A servomotor hangs on its machine by this part, which also carries the output bearing. Positions are behind the mounting face, on the shaft's axis.
- Machine: spigot 95 j6, 3 mm high; four M8 x 20 screws at 45° on a 115 mm circle, entered from behind.
- Shaft collar, 35 mm across, ends at 3 mm. Shaft seal, 40 mm outside, from 4.5 to 11.5 mm.
- Bearing 25 x 62 x 17 from 17 to 34 mm, then a 62 x 2 bore circlip. It brings 970 N across and 370 N along.
- Motor body: face at 51 mm, 98 mm bore, sealed. Four M5 bolts come from the rear, 43.8 mm from the axis both ways; their tips end at 40 mm.
- Winding: 83.2 mm across from 53 mm on, with 3 mm clear round it; 97.2 mm across from 58.5 mm on.
- M8 lifting eye on top, 20 mm collar, 130 N.
- 31 N m, 100 °C, hosed down. 4,000 a year.

The bearing seat decides the material. Grey iron grows nearly as the steel ring does, while aluminium would open the 62 mm seat by 0.06 mm over 80 K. Sand casting suits the volume, with 2.5 mm of stock on the turned faces.

The flange is 105 mm square and 9 mm thick. Behind it the body draws in to a neck of 86.6 mm, which leaves 7.7 mm beside a 13 mm screw head. The tie bolts screw into ears that start at 42 mm, so a 28 mm long screw passes their tips.

A ring recess round the seal's hub saves iron. Its floor is at 10.5 mm, which leaves 6.5 mm in front of the bearing's shoulder.

The rear spigot has an O-ring groove and ends at 58 mm, just short of the winding's widest part. Its mouth is turned to 90 mm, 3.4 mm clear of the coil ends. A boss on the neck takes the eye in a blind hole, so no water enters there. Open cut edges are broken 0.4 mm.

The part in build123d (millimetres):

```python
"""Front shield."""

import functools
import math
from build123d import *

LOW, HIGH = (Align.CENTER, Align.CENTER, Align.MIN), (Align.CENTER, Align.CENTER, Align.MAX)
DRAFT = 1.5
SAND_STOCK = 2.5
LEAD_IN = 0.5  # chamfer of seats and spigots
EDGE = 0.4  # break of cut edges that a hand meets
PLAY = 0.05  # off the diameter of a spigot in its register
CORD_GROOVE_W = 2.7
CORD_GROOVE_DEPTH = 1.55
HOUSING_FRONT = 51
FLAT, CORNER, BULGE_R = 52, 43, 58.5  # half the square, where its bevels start, the round sides
STRIP, STRIP_TOP, STRIP_FOOT = 58, 30.5, 32.5  # raised strips above and below: height, half widths
FRONT_REGISTER = 98
TIE_AT = 43.8
TIE_D = 5
FLANGE, FLANGE_T, FLANGE_CLIP = 105, 9, 8
SPIGOT_D, SPIGOT_H, BOLT_CIRCLE, BOLT_HOLE = 95, 3, 115, 9
RECESS_MOUTH, RECESS_FOOT, RECESS_FLOOR = 80.5, 76, 10.5
HUB_D, HUB_FACE = 50.5, 4.5
NECK_D, NECK_END, EAR_FACE = 86.6, 33.5, 42
EYE_BOSS_W = 37
EYE_BOSS_TOP = 52.8
EYE_SEAT = 52
EYE_SEAT_D = 22
EYE_Z = 19.5
FRONT_SPIGOT_END, FRONT_HOLLOW_D, FRONT_HOLLOW_FLOOR = 58, 86, 41
COIL_ROOM_D, COIL_ROOM_Z = 90, 50  # the hollow's mouth is turned, 3.4 clear of the coil ends
SEAL_BORE = 40
SEAL_W = 7
SEAL_STOP_D, BEARING_STOP_D = 37, 54
FRONT_BEARING, FRONT_BEARING_Z = (25, 62, 17, 36.6), 17  # 6305, fixed
SEAT_PLAY = 0.02
BORE_CLIP_GROOVE = 65
BORE_CLIP_SLOT = 2.15
FRONT_BEARING_END = FRONT_BEARING_Z + FRONT_BEARING[2]
EYE_D = 8
EYE_L = 13


def tan(degrees):
    return math.tan(math.radians(degrees))


def polar(r, degrees):
    return r * math.cos(math.radians(degrees)), r * math.sin(math.radians(degrees))


def corners(x, y):
    return [(x, y), (-x, y), (-x, -y), (x, -y)]


def outline(points, plane=Plane.XY):
    """A sketch through corners (u, v), or (u, v, radius) where rounded."""
    turn = sum(a[0] * b[1] - b[0] * a[1] for a, b in zip(points, points[1:] + points[:1]))
    with BuildSketch(plane) as sketch:
        Polygon(*[p[:2] for p in (points if turn > 0 else points[::-1])], align=None)
        for u, v, radius in (p for p in points if len(p) == 3):
            fillet(sketch.vertices().sort_by_distance((u, v, 0))[0], radius)
    return sketch.sketch


def turned(points):
    """A solid of revolution about z, from (radius, z) corners."""
    with BuildPart() as solid:
        revolve(outline(points, Plane.XZ), Axis.Z)
    return solid.part


def groove(r, z, way=1):
    """Corners of an O-ring groove about z on a spigot of radius r."""
    a, b = z - way * CORD_GROOVE_W / 2, z + way * CORD_GROOVE_W / 2
    return [(r, a), (r - CORD_GROOVE_DEPTH, a), (r - CORD_GROOVE_DEPTH, b), (r, b)]


def on_top(x, height, z):
    """An upright place over the axis, for pieces drawn along the shaft."""
    return Location((x, height, z), (-90, 0, 0))


TIES = corners(TIE_AT, TIE_AT)
FLANGE_HOLES = corners(*polar(BOLT_CIRCLE / 2, 45))


def frame_outline(inset=0, round_to=0):
    """The outline that housing and shields share."""
    flat, corner, strip = FLAT - inset, CORNER - inset * tan(22.5), STRIP - inset
    quarter = [(flat, corner), (corner, flat), (STRIP_FOOT - inset, flat), (STRIP_TOP - inset, strip)]
    meet = math.sqrt((BULGE_R - inset) ** 2 - flat**2)
    with BuildSketch() as sketch:
        with BuildLine():
            ThreePointArc((flat, -meet), (BULGE_R - inset, 0), (flat, meet))
            Polyline((flat, meet), *quarter, *[(-x, y) for x, y in quarter[::-1]], (-flat, meet))
            ThreePointArc((-flat, meet), (inset - BULGE_R, 0), (-flat, -meet))
            Polyline((-flat, -meet), *[(-x, -y) for x, y in quarter], *[(x, -y) for x, y in quarter[::-1]], (flat, -meet))
        make_face()
        if round_to:
            fillet(sketch.vertices(), round_to)
    return sketch.sketch


FRONT_RING_Z = HOUSING_FRONT + 3.7
FRONT_SPIGOT_R = (FRONT_REGISTER - PLAY) / 2
FRONT_SPIGOT = [(FRONT_SPIGOT_R - LEAD_IN, FRONT_SPIGOT_END), (FRONT_SPIGOT_R, FRONT_SPIGOT_END - LEAD_IN), (FRONT_SPIGOT_R, HOUSING_FRONT)]
FLANGE_SPIGOT = [(SPIGOT_D / 2 - LEAD_IN, -SPIGOT_H), (SPIGOT_D / 2, LEAD_IN - SPIGOT_H), (SPIGOT_D / 2, 0)]
FRONT_SEAT_R = (FRONT_BEARING[1] + SEAT_PLAY) / 2
BEARING_BORE = [(FRONT_SEAT_R + LEAD_IN, FRONT_HOLLOW_FLOOR), (FRONT_SEAT_R, FRONT_HOLLOW_FLOOR - LEAD_IN), (FRONT_SEAT_R, FRONT_BEARING_Z),
                (BEARING_STOP_D / 2, FRONT_BEARING_Z), (BEARING_STOP_D / 2, FRONT_BEARING_Z - 2.5), (SEAL_STOP_D / 2, FRONT_BEARING_Z - 2.5), (SEAL_STOP_D / 2, HUB_FACE + SEAL_W)]
COIL_ROOM = [(COIL_ROOM_D / 2, FRONT_SPIGOT_END), (COIL_ROOM_D / 2, COIL_ROOM_Z), (COIL_ROOM_D / 2 - 3.5, COIL_ROOM_Z - 3.5)]
SEAL_SEAT = [(SEAL_BORE / 2 + LEAD_IN, HUB_FACE), (SEAL_BORE / 2, HUB_FACE + 1), (SEAL_BORE / 2, HUB_FACE + SEAL_W), (SEAL_STOP_D / 2, HUB_FACE + SEAL_W)]
RECESS_EDGE = [(RECESS_MOUTH / 2 + EDGE, -SPIGOT_H), (RECESS_MOUTH / 2 - EDGE, 2 * EDGE - SPIGOT_H)]


def flange_outline():
    """At the back of the flange, where it is widest."""
    with BuildSketch() as flange:
        Rectangle(FLANGE + 0.2, FLANGE + 0.2)
        chamfer(flange.vertices(), FLANGE_CLIP)
        fillet(flange.vertices(), 3)
    return flange.sketch


@functools.cache
def front_shield_casting():
    nose, tail, waist = -SPIGOT_H - SAND_STOCK, FRONT_SPIGOT_END + SAND_STOCK, SEAL_STOP_D / 2 - SAND_STOCK
    with BuildPart() as casting:
        with BuildSketch(Plane.XY.offset(FLANGE_T)):
            add(flange_outline())
        extrude(amount=-FLANGE_T - SAND_STOCK, taper=DRAFT)
        extrude(Plane.XY.offset(EAR_FACE) * frame_outline(0, 2), HOUSING_FRONT + SAND_STOCK - EAR_FACE, taper=DRAFT)
        add(turned([(0, nose), (SPIGOT_D / 2 + SAND_STOCK - 0.2, nose), (SPIGOT_D / 2 + SAND_STOCK, 0), (SPIGOT_D / 2 + SAND_STOCK, FLANGE_T), (NECK_D / 2, FLANGE_T, 3),
                    (NECK_D / 2, NECK_END, 6), (STRIP - 0.5, EAR_FACE), (FRONT_SPIGOT_R + SAND_STOCK + 0.2, EAR_FACE + 4), (FRONT_SPIGOT_R + SAND_STOCK - 0.2, tail), (0, tail)]))
        side = EYE_BOSS_W / 2
        with BuildSketch(Plane.XY.offset(FLANGE_T)) as boss:
            add(outline([(side + 1.5, NECK_D / 3), (side, EYE_BOSS_TOP, 2.5), (-side, EYE_BOSS_TOP, 2.5), (-side - 1.5, NECK_D / 3)]))
            Circle(NECK_D / 2 - 0.1)
            fillet([v for v in boss.vertices() if NECK_D / 3 < v.Y < NECK_D / 2], 5)
        extrude(amount=EAR_FACE - FLANGE_T)
        # the ring recess round the seal hub, and the hollow for the coil ends, meet in the cored bore
        add(turned([(0, nose), (RECESS_MOUTH / 2 + 0.4, nose), (RECESS_FOOT / 2, RECESS_FLOOR, 3), (HUB_D / 2 + 0.8, RECESS_FLOOR, 2), (HUB_D / 2, HUB_FACE, 1), (waist + 1, HUB_FACE),
                    (waist, FRONT_BEARING_Z + SAND_STOCK), (FRONT_BEARING[1] / 2 - SAND_STOCK - 1, FRONT_BEARING_Z + SAND_STOCK), (FRONT_BEARING[1] / 2 - SAND_STOCK, FRONT_HOLLOW_FLOOR),
                    (FRONT_HOLLOW_D / 2 - 1, FRONT_HOLLOW_FLOOR, 7), (FRONT_HOLLOW_D / 2, tail), (0, tail)]), mode=Mode.SUBTRACT)
    return casting.part


out = FLANGE
with BuildPart() as shield:
    add(front_shield_casting())
    add(turned([(0, -SPIGOT_H), *FLANGE_SPIGOT, (out, 0), (out, HOUSING_FRONT), FRONT_SPIGOT[2], *groove(FRONT_SPIGOT_R, FRONT_RING_Z), *FRONT_SPIGOT[1::-1], (0, FRONT_SPIGOT_END)]), mode=Mode.INTERSECT)
    add(turned([(0, FRONT_HOLLOW_FLOOR + 1), (BEARING_BORE[0][0], FRONT_HOLLOW_FLOOR + 1), *BEARING_BORE, *SEAL_SEAT[2::-1], (SEAL_SEAT[0][0], 0), (0, 0)]), mode=Mode.SUBTRACT)
    add(turned([(0, FRONT_SPIGOT_END), *COIL_ROOM, (0, COIL_ROOM[-1][1])]), mode=Mode.SUBTRACT)
    with Locations((0, 0, FRONT_BEARING_END)):
        Cylinder(BORE_CLIP_GROOVE / 2, BORE_CLIP_SLOT, align=LOW, mode=Mode.SUBTRACT)
    chamfer(shield.faces().filter_by(Plane.XY).filter_by_position(Axis.Z, -EDGE, EDGE)[0].outer_wire().edges(), EDGE)
    add(turned([(0, -SPIGOT_H), *RECESS_EDGE, (0, RECESS_EDGE[1][1])]), mode=Mode.SUBTRACT)
    with Locations(*FLANGE_HOLES):
        r = BOLT_HOLE / 2
        add(turned([(0, 0), (r + EDGE, 0), (r, EDGE), (r, FLANGE_T - EDGE), (r + EDGE, FLANGE_T), (0, FLANGE_T)]), mode=Mode.SUBTRACT)
    with Locations(*[(x, y, EAR_FACE - 1) for x, y in TIES]):
        Cylinder(TIE_D / 2, HOUSING_FRONT - EAR_FACE + 1, align=LOW, mode=Mode.SUBTRACT)
    with Locations(on_top(0, EYE_SEAT, EYE_Z)):
        r, deep = EYE_SEAT_D / 2, EYE_BOSS_TOP - EYE_SEAT
        add(turned([(0, 0), (r, 0), (r, deep - EDGE), (r + 2 * EDGE, deep + EDGE), (0, deep + EDGE)]), mode=Mode.SUBTRACT)
        Cylinder(EYE_D / 2, EYE_L + 2, align=HIGH, mode=Mode.SUBTRACT)

result = shield.part
```
